A robot's forearm is turned by a wheel of module 1 with 114 teeth (shift −0.4), whose mesh with a 16-tooth pinion 65 mm away must have no play under a 22 N m load. A second wheel is to be pressed round against the first by four springs, 7 mm across, 16 mm long as fitted and 125 N each, which lie half sunk in the first wheel's front face at 48 mm radius. From that face the pinion's teeth reach 6 mm forward, the shaft beside it is 83.96 mm across, the housing wall begins at 7 mm with a 94 mm opening, and the front bearing's inner ring (80 mm bore, 86 mm over its shoulder) stands at 12 mm; all runs in oil, and 1,500 wheels are needed yearly.

The springs give 4 × 125 × 0.048 = 24 N m, just above the load, so the two wheels hold both flanks of the pinion's teeth.

The second wheel has the same 114 teeth and profile shift, on a face of only 5.5 mm. It stays within the pinion's length and 1.5 mm off the housing wall. Half of each spring lies in a pocket 3.6 mm deep, which leaves 1.9 mm of web. One end of the pocket is nearly square and takes the spring's push; the other stands clear, so that the wheels can turn against each other.

A thin hub, 89 mm outside, runs forward through the housing's opening to 0.15 mm from the bearing's inner ring. That keeps the wheel in place without clamping it.

It is hobbed from 16MnCr5 and case-hardened. A 4 mm hole takes a setting pin that holds the teeth in line until the pinion is in.

The model, in FreeCAD:

```python
"""J4 scissor gear. Z points forward; the first wheel's front face lies at z = 7."""

import math
import FreeCAD as App
import Part
from FreeCAD import Vector

Z = Vector(0, 0, 1)


def polar(radius, angle):
    return radius * math.cos(math.radians(angle)), radius * math.sin(math.radians(angle))


def spaced(count, first=0):
    return [first + 360 * k / count for k in range(count)]


class Gear:
    def __init__(self, module, teeth, z0, z1, shift=0):
        self.module, self.teeth, self.z0, self.z1, self.shift = module, teeth, z0, z1, shift

    @property
    def tip(self):
        return self.module * (self.teeth + 2 + 2 * self.shift)

    @property
    def backlash(self):
        """Off each tooth. The flanks stay as hardened, so it leaves room for what the quench adds in size and out of round"""
        return round(0.03 + 0.0008 * self.module * self.teeth, 2)


J4_GEAR, J4_PINION = Gear(1, 114, -8, 7, -0.4), Gear(1, 16, -9, 13, 0.4)
SCISSOR_GEAR = Gear(J4_GEAR.module, J4_GEAR.teeth, J4_GEAR.z1, 12.5, J4_GEAR.shift)
SCISSOR_HUB, SCISSOR_FLOAT = 84, 0.15
SCISSOR_TURN = math.degrees((J4_GEAR.backlash + J4_PINION.backlash) / (J4_GEAR.module * J4_GEAR.teeth / 2))
SPRING_RADIUS, SPRING_ANGLES, SPRING_POCKET = 48, spaced(4), (21, 7.6, 3.6)
SPRING_FITTED = 16
SETTING_PIN = polar(49, 45)  # a 4 mm pin holds the teeth in line until the pinion is in
GEAR_ROOM_FLOOR = 14
J4_FRONT_SHOULDER = GEAR_ROOM_FLOOR + 5


def scissor_blank(lead=0.3):
    """The turned ring, with a lead-in chamfer on each square outside corner."""
    bore, hub, tip = SCISSOR_HUB / 2, 89 / 2, SCISSOR_GEAR.tip / 2
    back, face, front = SCISSOR_GEAR.z0, SCISSOR_GEAR.z1, J4_FRONT_SHOULDER - SCISSOR_FLOAT
    section = [
        (bore + lead, back), (tip - lead, back),
        (tip, back + lead), (tip, face - lead),
        (tip - lead, face), (hub, face),
        (hub, front - lead), (hub - lead, front),
        (bore + lead, front), (bore, front - lead),
        (bore, back + lead),
    ]
    points = [Vector(r, 0, z) for r, z in section]
    ring = Part.Face(Part.makePolygon(points + points[:1])).revolve(Vector(), Z, 360)
    # the seam goes into a tooth space, so that no tooth tip is split
    return ring.rotated(Vector(), Z, 180 / SCISSOR_GEAR.teeth)


def involute(base, radius):
    angle = math.acos(min(base / radius, 1))
    return math.degrees(math.tan(angle) - angle)


def hob(gear):
    """Cutters for 20 degree involute teeth; a tooth stands on +X."""
    pitch, tip = gear.module * gear.teeth / 2, gear.tip / 2 + 0.05
    base, root = pitch * math.cos(math.radians(20)), pitch - (1.25 - gear.shift) * gear.module
    gap = gear.module * (math.pi / 2 - 2 * gear.shift * math.tan(math.radians(20))) + gear.backlash
    flank = [(r, math.degrees(gap / 2 / pitch) + involute(base, r) - involute(base, pitch))
             for r in (root, 0.6 * root + 0.4 * tip, tip)]
    right = [Vector(*polar(r, -angle), gear.z0) for r, angle in flank]
    left = [Vector(*polar(r, angle), gear.z0) for r, angle in flank]
    top = Vector(tip + gear.module / 2, 0, gear.z0)
    space = Part.Wire([
        Part.Arc(*right).toShape(),
        Part.LineSegment(right[2], top).toShape(),
        Part.LineSegment(top, left[2]).toShape(),
        Part.Arc(*left[::-1]).toShape(),
        Part.LineSegment(left[0], right[0]).toShape(),
    ])
    cutter = Part.Face(space).extrude(Z * (gear.z1 - gear.z0))
    return [cutter.rotated(Vector(), Z, angle) for angle in spaced(gear.teeth, 180 / gear.teeth)]


def spring_pockets():
    """Half of each spring lies in each wheel. The square end of a pocket bears on it, the round end stands clear."""
    length, width, depth = SPRING_POCKET
    seat = (SPRING_FITTED - math.radians(SCISSOR_TURN) * SPRING_RADIUS) / 2
    pocket = Part.makeBox(width, length, depth, Vector(SPRING_RADIUS - width / 2, seat - length, J4_GEAR.z1))
    for end, corner in ((seat - length, 2), (seat, 1)):
        edges = [e for e in pocket.Edges
                 if e.BoundBox.ZLength > depth / 2 and abs(e.CenterOfMass.y - end) < 0.01]
        pocket = pocket.makeFillet(corner, edges)
    return [pocket.rotated(Vector(), Z, angle) for angle in SPRING_ANGLES]


setting_hole = Part.makeCylinder(4 / 2, SCISSOR_GEAR.z1 - SCISSOR_GEAR.z0 + 0.5, Vector(*SETTING_PIN, SCISSOR_GEAR.z0))

gear = scissor_blank()
gear = gear.cut(spring_pockets() + [setting_hole])
gear = gear.cut(hob(SCISSOR_GEAR))

result = gear
Part.show(result)
```
